The sleeve is the turning barrel of a drone's arm hinge; the arm's root is bored to fit it. From its outer end face inward, a spring 8.3 mm across seats at 0.6, a follower's two opposite forks (22° slots in to radius 4.25, outer radius 5.0) work from 5.3 to 9.05, and a fixed cam has stops at radius 4.25 to 5 from 9.3 to 10.8, spaced for a 20° wide part to swing 170°, then a 10.38 mm h6 rim from 11.1 to 12.1, where an 11.6 mm pocket ends; outward, a 0.6 mm hardenable steel bracket with a 6.7 mm hole and two notches (2 wide, 8.2 over both, square to the forks) lies on the face, and a fixed washer on a 5.48 mm shaft takes 57 N at 0.7. It carries 1 N m against the stops and 1.5 in bending; 500,000 a year.

Ribs inside a thin barrel would be slow to cut, so the sleeve is metal injection moulded in 420 stainless, with 0.3° of draft in the bore. The bracket is brazed on in the same vacuum heat that hardens both to 50 HRC. The bearings are ground afterwards, in one holding, so the heat can't spoil them.

- **Bearings:** 10.4 mm at the mouth and 5.5 mm in the floor. Their centres are 11.7 mm apart, which limits the arm's rock.
- **Ribs:** two guide the forks. One runs 1.5 mm further and overlaps the cam's stops by 1.25 mm; the short one passes over them.
- **Barrel:** 11.2 mm outside, 0.2 clear of the pocket, with a 0.5 mm wall, 0.4 at the mouth. The mouth ends 0.25 mm short of the pocket's floor.
- **Boss:** it keys the bracket with two dogs and stands 0.7 mm high, 0.1 proud of the bracket, so the boss runs on the washer.

The model, in CadQuery:

```python
"""Sleeve."""

import math

import cadquery as cq

PLAY = 0.1
GAP, END_GAP = 0.2, 0.25  # between faces that pass each other, across and along the axis
LEAD_IN_W = 0.15
BORE_DRAFT = 0.3
FLANGE_T = 2.8
HUB_H = 0.8
SPIGOT_H = 0.4
POCKET_FLOOR = 1.5
HEAD_T = 1.2
BEARING_D = 5.5
CAM_T = 1.3
STOP_H = 1.5
SPRING_D = 8.3
SLEEVE_D, SLEEVE_REACH, SLEEVE_R = 11.2, 10.4, 1
SLEEVE_T, SLEEVE_BORE, RIM_BORE, FUNNEL_ANGLE = 0.6, 10.2, 10.4, 50
RIBS, RIB_ANGLE, RIB_ROOT = (-90, 90), 20, 0.15  # degrees to the long and the short rib, and across each
RIB_D = SPRING_D + 2 * GAP
BOSS_D, BOSS_H, DOG_W, DOG_SPAN, DOG_R = 6.7, 0.7, 2, 8.2, 0.3  # the boss that keys the bracket
FLANGE_H = FLANGE_T + SPIGOT_H
FLANGE_AT = HEAD_T + HUB_H
CAM_AT = FLANGE_AT + POCKET_FLOOR
TRACK_AT = CAM_AT + CAM_T
SLEEVE_AT = FLANGE_AT + FLANGE_H + SLEEVE_REACH
SLEEVE_L = SLEEVE_AT - CAM_AT - END_GAP
FLOOR_AT = SLEEVE_AT - SLEEVE_T


def double_d(d, across_flats):
    r, y = d / 2, across_flats / 2
    x = math.sqrt(r**2 - y**2)
    return (
        cq.Workplane("XY")
        .moveTo(-x, -y)
        .lineTo(x, -y)
        .threePointArc((r, 0), (x, y))
        .lineTo(-x, y)
        .threePointArc((-r, 0), (-x, -y))
        .close()
    )


def sector(d, angle):
    """A sector about the X axis."""
    return cq.Sketch().arc((0, 0), d / 2, -angle / 2, angle).segment((0, 0)).close().assemble()


def tapered(outline, depth, angle):
    """A plug that narrows downward from the XY plane."""
    return cq.Workplane("XY").placeSketch(outline).extrude(-depth, taper=angle)


def turned(plug, angle):
    return plug.rotate((0, 0, 0), (0, 0, 1), angle)


sleeve = cq.Workplane("XY").circle(SLEEVE_D / 2).extrude(SLEEVE_L).edges("<Z").fillet(SLEEVE_R)

# Two ribs guide the follower; one goes on to the cam, between the stops
track_depth = FLOOR_AT - TRACK_AT - END_GAP
between_ribs = sector(SLEEVE_BORE, 180 - RIB_ANGLE).vertices(">X").fillet(RIB_ROOT).reset()
side = tapered(between_ribs, track_depth, BORE_DRAFT)
above_short_rib = tapered(sector(SLEEVE_BORE, 2 * RIB_ANGLE), STOP_H, BORE_DRAFT)
bore = tapered(cq.Sketch().circle(RIB_D / 2), track_depth, BORE_DRAFT)
for rib in RIBS:
    bore = bore.union(turned(side, rib + 90))
bore = bore.union(turned(above_short_rib, RIBS[1]))
sleeve = sleeve.cut(bore.translate((0, 0, SLEEVE_AT - TRACK_AT - END_GAP)))

# The boss ends in the thrust face; the two bearings
boss = (
    cq.Workplane("XY")
    .circle((BOSS_D - PLAY) / 2)
    .extrude(-BOSS_H)
    .union(double_d(DOG_SPAN - PLAY, DOG_W - PLAY).extrude(-BOSS_H))
    .edges("|Z")
    .fillet(DOG_R)
)
sleeve = sleeve.union(boss).faces(">Z").workplane(origin=(0, 0, 0)).hole(RIM_BORE, CAM_T)
sleeve = (
    sleeve.copyWorkplane(cq.Workplane("XY", origin=(0, 0, SLEEVE_T)))
    .pushPoints([(0, 0)])
    .cskHole(BEARING_D, BEARING_D + 2 * LEAD_IN_W, FUNNEL_ANGLE)
)

result = sleeve
```
